Design the innermost shaft of a robot's wrist, which takes the last axis's drive from a spur wheel to a mitre gear through the middle of another turning tube. Measured from its rear end:

- a ball bearing of bore 15 sits at 0 to 9 mm, with a 1 mm shim in front of it;
- the wheel, bore 17, sits at 11 to 31;
- a needle thrust bearing of bore 20 sits at 31 to 35;
- the tube, bore 22, surrounds the shaft from 35 to 391, and its last 10 mm hold a needle bearing that runs on a 20 mm journal;
- the mitre gear, bore 17 and about 20 long, seats with its 1 mm shim on a shoulder at 392.

The shaft carries 28 Nm, 40 at peak, at up to 1,250 rpm in oil. 400 are needed yearly.

Everything must slide on from one end or the other, so the shaft is thickest in the middle and steps down outward. It is 20 mm along the tube, then 17 for each gear, then 15 for the rear bearing, and 413 mm long in all. The two 20 mm shoulders locate the wheel and the mitre gear.

Inside the 22 mm tube, 20 mm leaves 1 mm all round and suits the needle bearing directly, with no inner ring. The needles' track is hardened and ground; the seats are only ground. I choose 42CrMo4 because it hardens locally and stays tough elsewhere.

Strength is no problem. At 40 Nm the 17 mm ends see 41 MPa in torsion before the keyway is counted, and about 74 MPa on the 14 mm left under it. Each gear has a 5 x 5 x 18 key sunk 3 mm. Its 13 mm of straight flank bears on the shaft at 121 MPa. The long middle twists about 0.7° at peak.

CAD program (CadQuery, mm):

```python
"""A6 shaft. Its rear end lies at z = 767, and z runs toward the mitre gear."""

import cadquery as cq

ARM_LENGTH = 1200
BEARING_FIT = 0.01
SHIM = 1
KEY, KEY_LENGTH, KEY_SUNK = 5, 18, 3  # DIN 6885 A 5 x 5 x 18
WHEEL_WIDE = 20
CASE_FLOOR = 776
REAR_SHOULDER = CASE_FLOOR + SHIM  # a shim between it and the rear bearing sets each shaft's end play
WHEEL_AT, WHEEL_BORE = {4: 824, 5: 802, 6: 778}, {4: 55, 5: 32, 6: 17}
SMALL_BEARING = (15, 32, 9)
MITRE_SEAT = 41
MITRE_KEY = MITRE_SEAT - SHIM - 10
CENTRE_KEYS = (WHEEL_AT[6] + 10, ARM_LENGTH - MITRE_KEY)


def key_seat(d, z, wide=KEY, sunk=KEY_SUNK, long=KEY_LENGTH):
    """The seat of a key on the +x side of a shaft along z."""
    return cq.Workplane("YZ", origin=(d / 2 - sunk, 0, z)).slot2D(long, wide, 90).extrude(sunk + 1)


def make_a6_shaft():
    seat, z0, z1, z2 = (WHEEL_BORE[6] + BEARING_FIT) / 2, CASE_FLOOR - SMALL_BEARING[2], WHEEL_AT[6] + WHEEL_WIDE, ARM_LENGTH - MITRE_SEAT
    journal = (SMALL_BEARING[0] + BEARING_FIT) / 2
    shaft = (
        cq.Workplane("XY", origin=(0, 0, z0))
        .circle(journal).extrude(REAR_SHOULDER - z0)
        .faces(">Z").workplane().circle(seat).extrude(z1 - REAR_SHOULDER)
        .faces(">Z").workplane().circle(10).extrude(z2 - z1)
        .faces(">Z").workplane().circle(seat).extrude(21)
        .faces("<Z or >Z").edges().chamfer(0.6)
    )
    for z in CENTRE_KEYS:
        shaft = shaft.cut(key_seat(WHEEL_BORE[6], z))
    return shaft


result = make_a6_shaft()
```
